Round each front rotor of an experimental quadcopter goes a thin duct, left and right, so two in all. The propeller is 203 mm across, and its tips need at least 5 mm of air. Above the duct's lower rim its blades turn at 12 to 26 mm, and its nut reaches 37 mm. Two crossed bars, 10 mm square and 215.1 mm long, fit inside the top and must clear the nut by 10 mm. The duct is glued into a recess of 108.6 mm radius in the body. With 0 degrees forward and angles anticlockwise from above, the recess covers 55 to 129 degrees on the right-hand duct and -55 to -129 on the left. Ducts sit far forward, so weight there upsets the balance.

Low weight decides this part. A strip of 0.8 mm plywood, laser-cut, bent hot over a form and glued at its ends, makes a ring of about 25 g and needs only a simple form.

The outside is 217 mm across, which leaves 0.1 mm for glue in the body's recess. The bore is 215.4 mm: the bars just fit at their corners, and the tips have about 6 mm. The height is 60 mm: 37 to the top of the nut, 13 clear and 10 for the bars.

The ends overlap, because a butt joint in 0.8 mm wood has almost no glue area. The outer end climbs 0.85 mm over the inner one on a gentle ramp, then lies on it from -8.5 to -54 degrees, about 86 mm. That stops just short of the left-hand recess and is far from the right-hand one, so one shape serves both sides.

The part in FreeCAD (millimetres):

```python
"""Duct ring. One strip wound a little more than a turn, its outer end lapped over the inner one."""

from math import cos, radians, sin
import FreeCAD as App
import Part
from FreeCAD import Vector

DUCT_D = 217
DUCT_H = 60
DUCT_WALL = 0.8
DUCT_R = DUCT_D / 2 - DUCT_WALL
LAP_LEAVES, LAP_TURN, LAP_R, LAP_END, LAP_GLUE = 1.5, 10, 40, -54, 0.05  # the outer end climbs over the inner one
LAP_RISE = DUCT_WALL + LAP_GLUE
LAP_RAMP = (LAP_RISE + (DUCT_R - LAP_R) * (1 - cos(radians(LAP_TURN)))) / sin(radians(LAP_TURN))


def polar(r, angle):
    return Vector(r * cos(radians(angle)), r * sin(radians(angle)), 0)


lap_start = LAP_LEAVES - LAP_TURN
sides = []
ends = []
for out in (0, DUCT_WALL):
    r = DUCT_R + out
    hoop_start, hoop_end = polar(r, lap_start), polar(r, LAP_LEAVES)
    ramp_end = hoop_end + polar(LAP_RAMP, LAP_LEAVES - 90)
    knee_r = LAP_R + out
    knee_centre = ramp_end - polar(knee_r, LAP_LEAVES)
    knee_mid = knee_centre + polar(knee_r, LAP_LEAVES - LAP_TURN / 2)
    knee_end = knee_centre + polar(knee_r, lap_start)
    land_end = polar(r + LAP_RISE, lap_start)
    lap_mid = polar(r + LAP_RISE, (lap_start + LAP_END) / 2)
    lap_end = polar(r + LAP_RISE, LAP_END)
    sides.append([
        Part.Arc(hoop_start, polar(r, 180), hoop_end).toShape(),
        Part.LineSegment(hoop_end, ramp_end).toShape(),
        Part.Arc(ramp_end, knee_mid, knee_end).toShape(),
        Part.LineSegment(knee_end, land_end).toShape(),
        Part.Arc(land_end, lap_mid, lap_end).toShape(),
    ])
    ends.append((hoop_start, lap_end))
first, last = [Part.LineSegment(inner, outer).toShape() for inner, outer in zip(*ends)]

profile = Part.Face(Part.Wire(sides[0] + [last] + sides[1][::-1] + [first]))
result = profile.extrude(Vector(0, 0, DUCT_H))
Part.show(result)
```
